A hydraulic cylinder swings between two brackets on a cross beam, and this note covers one bracket. The beam is a steel hollow section 80 mm wide and 120 mm high, with 20 mm outer corner radii. From the centre of its section, the cylinder's swivel axis lies 170 mm up and 2 mm forward. The brackets' inner faces are 160 mm apart. Each holds a fixed pin of 40 mm diameter, whose 84 mm flange lies on the bracket's outer face and has four M8 screws on a 62 mm circle. At relief pressure each bracket takes 51 kN to the rear or 38 kN to the front, square to the beam's length and along the cylinder, which slopes 12 to 27° down toward the front against the beam's top. So its push also lifts each bracket, with up to 23 kN. The two pins must end up on one line. Yearly need: 120. Expect spatter and dust.

A force of 51 kN, 110 mm above the beam's top, tries to rock the bracket off the tube. A plate that merely stood on top would put all of that into one weld line, so this one straddles the beam. Its front leg is up to 50 mm wide and reaches 100 mm down the front face; a 20 mm rear leg reaches 60 mm down the back.

The opening is 81 mm wide with 20 mm corners, so it drops over the 80 mm tube. Just above the beam the plate is 140 mm wide and 20 mm thick: 51 kN x 110 mm / 65,600 mm³ = 86 MPa. The cylinder's slope, lift included, brings it no higher. The eye has a 60 mm radius, which leaves 25 mm outside the M8 holes.

It is laser-cut from S355 and welded to the beam. The 40 mm bores are reamed in line afterwards, because welding would spoil a bore finished earlier. The model shows the bore finished; the laser cuts it at 37 mm, which leaves 1.5 mm a side to bore and ream.

The model, in CadQuery:

```python
"""Trunnion bracket, in side view: x to the rear, y up, thickness along z. The centre of the beam's section is at (-718, -25), not at the origin."""

import math
import cadquery as cq

TUBE_W = 80
TUBE_H = 120
PLATE_T = 20
UPPER_BEAM = (-718, -25)
UPPER_BEAM_WALL = 10  # the tilt cylinder twists this beam
BRACKET_HEEL, SADDLE_PLAY = 20, 1  # each trunnion bracket straddles the beam and is welded down its rear face
TRUNNION = (-720, 145)
TRUNNION_D = 40
BRACKET_R = 60
BRACKET_TOE = 50
TRUNNION_PCD = 62


def polar(r, angle, about=(0, 0)):
    return about[0] + r * math.cos(math.radians(angle)), about[1] + r * math.sin(math.radians(angle))


def circle_of(pcd, count, start=0, about=(0, 0)):
    return [polar(pcd / 2, start + 360 * k / count, about) for k in range(count)]


def tangent(point, centre, r, hand):
    """Where a line from point touches a circle; hand 1 is counter-clockwise from the point."""
    bearing = math.degrees(math.atan2(point[1] - centre[1], point[0] - centre[0]))
    return polar(r, bearing + hand * math.degrees(math.acos(r / math.dist(point, centre))), centre)


def ear(first, last, centre, r, hole, t=PLATE_T, root=()):
    """A plate that runs from first, clockwise round a bored eye, to last, and back along root."""
    outline = (
        cq.Workplane("XY")
        .moveTo(*first)
        .lineTo(*tangent(first, centre, r, -1))
        .threePointArc(polar(r, 90, centre), tangent(last, centre, r, 1))
        .lineTo(*last)
    )
    for point in root:
        outline = outline.lineTo(*point)
    return outline.close().moveTo(*centre).circle(hole / 2).extrude(t)


TRUNNION_SCREWS = circle_of(TRUNNION_PCD, 4, 45, TRUNNION)
BEAM_FRONT, BEAM_TOP = UPPER_BEAM[0] - TUBE_W / 2, UPPER_BEAM[1] + TUBE_H / 2

saddle, corner = TUBE_W + SADDLE_PLAY, 2 * UPPER_BEAM_WALL
low, toe, heel = BEAM_TOP - TUBE_H + corner, BEAM_FRONT - BRACKET_TOE, BEAM_FRONT + saddle + BRACKET_HEEL
root = [(BEAM_FRONT, UPPER_BEAM[1]), (BEAM_FRONT, low), (toe + 15, low)]

beam = (
    cq.Workplane("XY")
    .box(saddle, TUBE_H, PLATE_T, centered=False)
    .edges("|Z")
    .fillet(corner)
    .translate((BEAM_FRONT, BEAM_TOP - TUBE_H, 0))
)
screws = cq.Workplane("XY").pushPoints(TRUNNION_SCREWS).circle(8 / 2).extrude(PLATE_T)

bracket = (
    ear((toe, UPPER_BEAM[1]), (heel, UPPER_BEAM[1]), TRUNNION, BRACKET_R, TRUNNION_D, root=root)
    .cut(beam)
    .cut(screws)
)

result = bracket
```
